We need the housing and fixed ring gear of a three-stage planetary gearbox for a mower wheel. The datum is the tube's front end.

Two housings butt against its ends, 55 mm apart, each with a spigot 30.97 mm in diameter and 6 mm long. Four pins, 2.5 x 5, hold each joint, 3 mm from the end, at 45, 135, 225 and 315 degrees. They enter the spigots 3 mm at most.

Inside, a carrier 30 mm in diameter turns from 6.6 to 12.6 mm. Planets of module 0.55 and 20 degrees run at 12.7 to 22.7 (18 teeth, on a radius of 9.075), 27.5 to 35.5 (the same) and 41.3 to 48.3 (19 teeth, on 8.8). The carrier already sits on its shaft in the front housing's bearings when the tube is slid over it; everything else is loaded from the rear.

At peak the tube passes 4.5 N m to the front housing, and the front planets press on the teeth with 83 N each. Dew can settle outside. Volume: 30,000 a year.

Both planet sizes fit one ring: 2 x 9.075 / 0.55 + 18 = 51 teeth, and the 19-tooth planets give the same. One broach can therefore cut all three stages through the tube. Both ends are bored to 31 mm, wider than the 29.4 mm tooth roots, so the broach passes freely.

The blank is C45 steel tube, turned to 35 mm outside. That leaves 2.8 mm over the tooth roots and 2 mm at the lips. The front lip is 13 mm deep, because it also houses the 30 mm carrier with 0.5 mm to spare all round. The rear one is 6.2 mm deep, just over the spigot's length. A 0.4 mm chamfer at the teeth's rear end helps the planets in.

The eight pin holes finish at 2.48 mm, 0.02 mm tight on the pins. They are drilled small and reamed together with the spigots, so the holes line up. Small countersinks start the pins. Blackening alone hardly keeps rust off, so the outside must also be wiped with rust-preventive wax once the pins are in; that film protects the skin from dew. A small dimple marks one side.

CAD program (build123d, mm):

```python
"""Gear tube."""

import math
from build123d import *

PRESS = 0.02
LEAD_IN = 0.4
MODULE, PRESSURE_ANGLE = 0.55, 20
RING_TEETH, RING_BORE = 51, 27.2
STEEL_BACKLASH = 0.03
ROOT_FILLET = 0.3 * MODULE
TUBE_D, TUBE_L = 35, 55
LIP_BORE = 31
SPIGOT_L = 6
REAR_LIP_L, FRONT_LIP_L = SPIGOT_L + 0.2, 13  # the front lip also houses the output carrier
PIN_D = 2.5
PIN_INSET = 3
PIN_HOLE_D = PIN_D - PRESS
PIN_ANGLES = (45, 135, 225, 315)
MARK_Z, MARK_D = 29, 1.2  # a small dimple on the tube


def polar(radius, angle):
    return radius * math.cos(math.radians(angle)), radius * math.sin(math.radians(angle))


def slope(angle):
    return math.tan(math.radians(angle))


def chamfered(profile):
    """The profile's corner points, with each chamfer worked out."""
    points = []
    for k, (r, z, *size) in enumerate(profile):
        if not size:
            points.append((r, z))
            continue
        for other in (profile[k - 1], profile[(k + 1) % len(profile)]):
            share = size[0] / math.dist((r, z), other[:2])
            points.append((r + (other[0] - r) * share, z + (other[1] - z) * share))
    return points


def half_section(profile):
    """A turned profile as a sketch in the XZ plane."""
    with BuildSketch(Plane.XZ) as section:
        with BuildLine():
            Polyline(chamfered(profile), close=True)
        make_face()
    return section.sketch


def drilled(d, depth, mouth=0):
    """The profile of a blind hole down from z = 0, with the drill's point and a countersunk mouth."""
    return [(0, 1), (d / 2 + mouth, 1), (d / 2 + mouth, 0), *([(d / 2, -mouth)] if mouth else []), (d / 2, -depth), (0, -depth - d / 2 / slope(59))]


def make_cutter(profile):
    with BuildPart() as cutter:
        revolve(half_section(profile), Axis.Z)
    return cutter.part


def radial(angle, radius, z):
    """A place on a cylinder, with Z pointing out of it."""
    return Rot(0, 0, angle) * Pos(radius, 0, z) * Rot(0, 90, 0)


def tooth_points(teeth, tip_r, root_r, thinning, shift=0):
    """One flank from root to tip as (radius, half angle): the root, then start, middle and end of the involute."""
    pitch_r = MODULE * teeth / 2
    base_r = pitch_r * math.cos(math.radians(PRESSURE_ANGLE))
    involute = lambda r: math.tan(roll := math.acos(min(base_r / r, 1))) - roll
    thickness = MODULE * (math.pi / 2 + 2 * shift * slope(PRESSURE_ANGLE)) - thinning
    start = max(base_r, root_r)
    return [(r, math.degrees(thickness / 2 / pitch_r + involute(pitch_r) - involute(r))) for r in (root_r, start, (start + tip_r) / 2, tip_r)]


def gear(teeth, thinning, shift=0, tip_r=None, root_r=None, turn=0, root_fillet=ROOT_FILLET):
    """A spur gear's outline, with a tooth at the angle turn."""
    tip_r, root_r = tip_r or tip_radius(teeth), root_r or MODULE * (teeth / 2 - 1.25 + shift)
    root, *flank = tooth_points(teeth, tip_r, root_r, thinning, shift)
    pitch = 360 / teeth
    with BuildSketch() as outline:
        with BuildLine():
            for middle in (turn + k * pitch for k in range(teeth)):
                for side in (-1, 1):
                    ThreePointArc([polar(r, middle + side * a) for r, a in flank])
                    if flank[0][0] > root_r:
                        Line([polar(r, middle + side * a) for r, a in (root, flank[0])])
                ThreePointArc([polar(tip_r, middle + side * flank[-1][1]) for side in (-1, 0, 1)])
                ThreePointArc([polar(root_r, middle + a) for a in (root[1], pitch / 2, pitch - root[1])])
        make_face()
        if root_fillet:
            fillet([v for v in outline.vertices() if math.isclose(math.hypot(v.X, v.Y), root_r)], root_fillet)
    return outline.sketch


def tip_radius(teeth):
    return MODULE * (teeth / 2 + 1)


def ring_gaps():
    """The room inside the ring's teeth."""
    return gear(RING_TEETH, -STEEL_BACKLASH, tip_r=MODULE * (RING_TEETH / 2 + 1.25), root_r=RING_BORE / 2, root_fillet=0)


TUBE_OUTSIDE = [(TUBE_D / 2, 0, 0.2), (TUBE_D / 2, TUBE_L, 0.2)]
TUBE_INSIDE = [
    (LIP_BORE / 2, TUBE_L, 0.3), (LIP_BORE / 2, TUBE_L - REAR_LIP_L), (RING_BORE / 2, TUBE_L - REAR_LIP_L, LEAD_IN),
    (RING_BORE / 2, FRONT_LIP_L), (LIP_BORE / 2, FRONT_LIP_L), (LIP_BORE / 2, 0, 0.3)]
TUBE_PIN_ROWS = (PIN_INSET, TUBE_L - PIN_INSET)
TUBE_COUNTERSINK = 3

with BuildPart() as tube:
    revolve(half_section(TUBE_OUTSIDE + TUBE_INSIDE), Axis.Z)
    extrude(ring_gaps(), TUBE_L, mode=Mode.SUBTRACT)
    with Locations([radial(a, TUBE_D / 2, z) for a in PIN_ANGLES for z in TUBE_PIN_ROWS]):
        CounterSinkHole(PIN_HOLE_D / 2, TUBE_COUNTERSINK / 2, depth=3, counter_sink_angle=90)
    with Locations(radial(PIN_ANGLES[-1], TUBE_D / 2, MARK_Z)):
        add(make_cutter(drilled(MARK_D, 0.1)), mode=Mode.SUBTRACT)

result = tube.part
```
